The upper end of a glass lifter's tilt actuator hangs on this part, beside the mast. Measured from the outer face of a 10 mm steel plate on the mast, the middle of the actuator's eye must lie 47 mm out. The eye is 21 mm wide with a 16 mm bore, swings about 6 degrees, and loads the part crosswise with up to 7 kN in either direction. An M10 bolt through the mast arrives on the same axis and projects 11 mm past the plate's face. We build 60 lifters a year.

This is a cantilever pin, so its diameter follows the bending moment. At the plate, 7 kN × 47 mm = 329 Nm; a 30 mm root takes that at about 126 MPa. At the journal's root only 7 kN × 11 mm = 77 Nm is left, and the 16 mm journal sees about 193 MPa. S355 covers both and welds well to the plate.

I turn it from bar in one piece. The thick part is 36 mm long, and its shoulder places the eye. The journal is 22 mm long, 1 mm more than the eye, so the washer tightens on the journal's end and the eye stays free to swing. A 20 mm M12 end takes the nut.

After welding, an M10 thread 15 mm deep is cut through the plate's hole. The mast's bolt then pulls the stud in as well, and the weld doesn't work alone. The part is zinc plated with its fits masked.

CAD program (build123d, mm):

```python
"""Actuator stud."""

from build123d import *

Z = Vector(0, 0, 1)
UP = (Align.CENTER, Align.CENTER, Align.MIN)
BIG = 50
PITCH = {3: 0.5, 4: 0.7, 5: 0.8, 6: 1, 8: 1.25, 10: 1.5, 12: 1.75, 16: 2}
CORE = {3: 2.5, 4: 3.3, 5: 4.2, 6: 5, 8: 6.8, 10: 8.5}
MAST_Y = 190
PIN_D = 16
PIN_PLAY = 0.04
PIN_THREAD = 20
PIN_RELIEF = (0.7, 2.7)
FORK_GAP = 22
ACTUATOR_Y = 272
STUD_PLATE_T, STUD_D = 10, 30
STUD_FROM = MAST_Y + BIG / 2 + STUD_PLATE_T
STUD_L = ACTUATOR_Y - FORK_GAP / 2 - STUD_FROM


def hole(at, along, d, depth, **more):
    """A drilled hole; depth is that of its full diameter."""
    return dict(at=Vector(at), along=Vector(along), d=d, depth=depth, **more)


def tapped(at, along, size, depth, thread=None):
    """A tapped hole, metric or (major, pitch, core); without thread it is tapped right through."""
    major, pitch, core = size if isinstance(size, tuple) else (size, PITCH[size], CORE[size])
    return hole(at, along, core, depth, tap=major, pitch=pitch, tap_depth=thread or depth, blind=bool(thread))


def drill(holes):
    for h in holes:
        d = h.get("ream", h["d"])
        with Locations(Plane(h["at"], z_dir=h["along"])):
            Cylinder(d / 2, h["depth"], align=UP, mode=Mode.SUBTRACT)
            if "tap" in h:
                Cylinder(h["tap"] / 2, h["tap_depth"], align=UP, mode=Mode.SUBTRACT)
            if "countersink" in h:
                Cone(h["countersink"] / 2, d / 2 - 0.1, (h["countersink"] - d) / 2 + 0.1, align=UP, mode=Mode.SUBTRACT)
            if h.get("blind"):
                with Locations((0, 0, h["depth"])):
                    Cone(d / 2, 0, 0.3 * d, align=UP, mode=Mode.SUBTRACT)


def half_section(points):
    """The section of a turned piece about z, from (radius, z) points."""
    with BuildSketch(Plane.XZ) as section:
        Polygon(*points, align=None)
    return section.sketch


STUD_HOLES = [tapped((0, 0, 0), Z, 10, 19, 15)]


def pin_profile(start, length):
    """A 16 mm pin from z = start, with a seat for the washer, a relief and an M12 end."""
    r, end = (PIN_D - PIN_PLAY) / 2, start + length
    relief, floor = (end + z for z in PIN_RELIEF)
    return [(r, start), (r, end - 0.5), (r - 0.5, end), (6, end), (6, relief), (4.7, relief), (4.7, floor), (6, floor), (6, end + PIN_THREAD - 1.3), (4.7, end + PIN_THREAD), (0, end + PIN_THREAD)]


points = [(0, 0), (STUD_D / 2, 0), (STUD_D / 2, STUD_L), *pin_profile(STUD_L, FORK_GAP)]
holes = STUD_HOLES

with BuildPart() as part:
    revolve(half_section(points), Axis.Z)
    drill(holes)

result = part.part
```
